This is the left side wall of a mowing deck. It keeps stones in and feet out. The datum is the cutter's axis and the level of cut.

The blades sweep a circle of 350 mm radius. The wall hangs under a 3 mm deck sheet, whose underside is 63 mm above the cut. The sheet's edge runs through these points, mm to the left / behind the axis: 349/-453, 359/-168, 359/96, 205/363. From 308 mm ahead of the axis to its front edge, the sheet climbs by 16 mm. It has folded lips across its front and rear.

At the lowest setting the cut is 20 mm above ground, and the wall must not dig in. A chassis plate passes 362 mm from the axis, outside the wall. Stones hit it at up to 95 m/s. It is needed 300 times a year.

The wall follows the deck's edge in three straight runs, so one strip with two bends, of 2 and 30 degrees, covers it. There is then no welded corner beside the blades. It is 3 mm S235, laser-cut and bent, then welded under the deck and powder coated with it.

With its outer face on the sheet's edge, the wall stands 3 mm from the chassis plate and 6 mm from the blade tips. The rear run is tangent to the same circle, so the gap there is never under 6 mm.

It ends 9 mm below the cut, which hides the blades' edges and still leaves 11 mm over the ground at the lowest setting. The front run's top edge rises with the deck sheet. The lower front corner is rounded to 18 mm and the rear one to 10 mm. At the back it stops 6 mm short of the corner, to clear the rear lip's bend.

Whether 3 mm stops every stone is to be tested.

The model, in build123d:

```python
"""Left skirt. The front faces -y and the left is +x; the cutter's axis stands at x = 0, y = -32, and the level of cut is z = 75."""

from functools import cache
from math import acos, degrees, tan
from build123d import *

SEAM_GAP = 0.05  # root gap of a welded corner
DECK_T, DECK_Z, DECK_X, SKIRT_BOTTOM = 3, 141, 359, 66  # skirts and rear lip reach 9 under the blades
APRON_Y = -485
APRON_Z = 157
APRON_X = 349
APRON_FOOT_Y = -340
CUTTER_Y = -32
DECK_WIDEST = (-200, CUTTER_Y + 96)
DECK_REAR_Y, DECK_REAR_X = CUTTER_Y + 363, 205


def sided(point, side=-1):
    return Vector(side * point.X, point.Y, point.Z)


def through(a, b, c, outward):
    """The plane of three corners, with its origin at the first and its x toward the second."""
    normal = (b - a).cross(c - a)
    return Plane(a, b - a, normal if normal.dot(Vector(outward)) > 0 else -normal)


def meet(*planes):
    """The point that three planes share."""
    (a, b, c), (p, q, r) = [n.z_dir for n in planes], [n.z_dir.dot(n.origin) for n in planes]
    return (b.cross(c) * p + c.cross(a) * q + a.cross(b) * r) / a.dot(b.cross(c))


def on(plane, x=None, y=None, z=None):
    """The point of a plane that has the two given coordinates."""
    cuts = [Plane(Vector(way) * v, z_dir=way) for v, way in ((x, (1, 0, 0)), (y, (0, 1, 0)), (z, (0, 0, 1))) if v is not None]
    return meet(plane, *cuts)


def rim(loop):
    return list(zip(loop, loop[1:] + loop[:1]))


def facet_normal(loop):
    return sum((a.cross(b) for a, b in rim(loop)), Vector()).normalized()


def folded(facets, t, outward, seams=(), lands=(), rounds=(), radius=None):
    """Sheet of thickness t under its outer facets, the first of which faces outward. Two facets that share an edge are
    joined by a bend. An edge shared with one of seams is an open corner for a weld, and a free edge that lies in one of
    the planes lands stands on it. rounds: (corner, radius) pairs."""
    radius = radius or t
    loops = [[Vector(c) for c in facet] for facet in (*facets, *seams)]
    if facet_normal(loops[0]).dot(Vector(outward)) < 0:
        loops[0].reverse()
    for k in range(1, len(loops)):
        if any(edge in rim(earlier) for earlier in loops[:k] for edge in rim(loops[k])):
            loops[k].reverse()
    solids, bends = [], {}
    for i, loop in enumerate(loops[: len(facets)]):
        n, edges = facet_normal(loop), []
        for a, b in rim(loop):
            along = (b - a).normalized()
            inward, back, bend = n.cross(along), 0, None
            j = next((j for j, other in enumerate(loops) if (b, a) in rim(other)), None)
            if j is not None:
                beyond = facet_normal(loops[j])
                angle, convex = acos(n.dot(beyond)), beyond.dot(inward) < 0
                if j < len(facets):
                    back, bend = (radius + t * convex) * tan(angle / 2), (j, angle, convex)
                else:
                    back = t * convex * tan(angle / 2) + SEAM_GAP
            else:
                for land in lands:
                    if inward.dot(land.z_dir) > 1e-3 and all(abs((p - land.origin).dot(land.z_dir)) < 1e-3 for p in (a, b)):
                        back = max(0, t * n.dot(land.z_dir)) / inward.dot(land.z_dir) + SEAM_GAP
            edges.append((a, along, inward, back, bend))
        corners, starts, ends = [], [], []
        for (_, along0, in0, back0, bend0), (a, along, in1, back, bend) in zip(edges[-1:] + edges, edges):
            if along0.cross(along).length > 1e-4:
                c = in0.dot(in1)
                step = [a + (in0 * (back0 - c * back) + in1 * (back - c * back0)) / (1 - c * c)]
            elif bend or bend0:  # a relief beside a flange that ends inside the edge
                wide, deep = along * (1.5 * t), in1 * (max(back, back0) + t)
                step = [a - wide, a - wide + deep, a + deep, a + in1 * back] if bend else [a + in1 * back0, a + deep, a + wide + deep, a + wide]
            else:
                step = [a + in1 * back0, a + in1 * back]
            corners += step
            ends.append(step[0])
            starts.append(step[-1])
        face = Face(Wire.make_polygon(corners))
        for corner, r in rounds:
            if Vector(corner) in loop:
                face = face.fillet_2d(r, [face.vertices().sort_by_distance(Vector(corner))[0]])
        solids.append(Solid.extrude(face, -n * t))
        for (_, along, _, _, bend), start, end in zip(edges, starts, ends[1:] + ends[:1]):
            if bend:
                bends.setdefault(frozenset((i, bend[0])), []).append((start, end, along, n, *bend[1:]))
    for (start, end, along, n, angle, convex), (far_end, far_start, *_) in bends.values():
        a = start + along * max(0, (far_start - start).dot(along))
        b = end + along * min(0, (far_end - end).dot(along))
        axis = Axis(a - n * (radius + t), along) if convex else Axis(a + n * radius, -along)
        solids.append(Solid.revolve(Face(Wire.make_polygon([a, b, b - n * t, a - n * t])), degrees(angle), axis))
    return solids[0].fuse(*solids[1:], tol=1e-4).clean() if solids[1:] else solids[0]


DECK_EDGE = [Vector(APRON_X, APRON_Y, APRON_Z), Vector(DECK_X, DECK_WIDEST[0], DECK_Z), Vector(DECK_X, DECK_WIDEST[1], DECK_Z), Vector(DECK_REAR_X, DECK_REAR_Y, DECK_Z)]
CHEEK_PLANE = through(DECK_EDGE[0], DECK_EDGE[1], DECK_EDGE[0] + Vector(0, 0, 1), (1, 0, 0))
APRON_FOOT = on(CHEEK_PLANE, y=APRON_FOOT_Y, z=DECK_Z)
APRON = through(DECK_EDGE[0], sided(DECK_EDGE[0]), APRON_FOOT, (0, 0, 1))


@cache
def make_left_skirt():
    under, top, front = APRON.offset(-DECK_T), DECK_Z - DECK_T, APRON_Y + DECK_T + 0.2
    at = lambda p, z: Vector(p.X, p.Y, z)
    slope = lambda y: meet(CHEEK_PLANE, under, Plane.XZ.offset(-y)) - Vector(0, 0, 0.05)
    _, a, b, end = DECK_EDGE
    end = end + (b - end).normalized() * 6
    chin = on(CHEEK_PLANE, y=front, z=SKIRT_BOTTOM)
    cheek = [at(a, top), on(CHEEK_PLANE, y=APRON_FOOT_Y - 1, z=top), slope(front + 4), at(chin, slope(front).Z - 4), chin, at(a, SKIRT_BOTTOM)]
    wall = lambda p, q: [at(p, top), at(q, top), at(q, SKIRT_BOTTOM), at(p, SKIRT_BOTTOM)]
    with BuildPart() as skirt:
        add(folded([wall(a, b), cheek, wall(b, end)], DECK_T, (1, 0, 0), rounds=[(chin, 18), (at(end, SKIRT_BOTTOM), 10)]))
    return skirt.part


result = make_left_skirt()
```
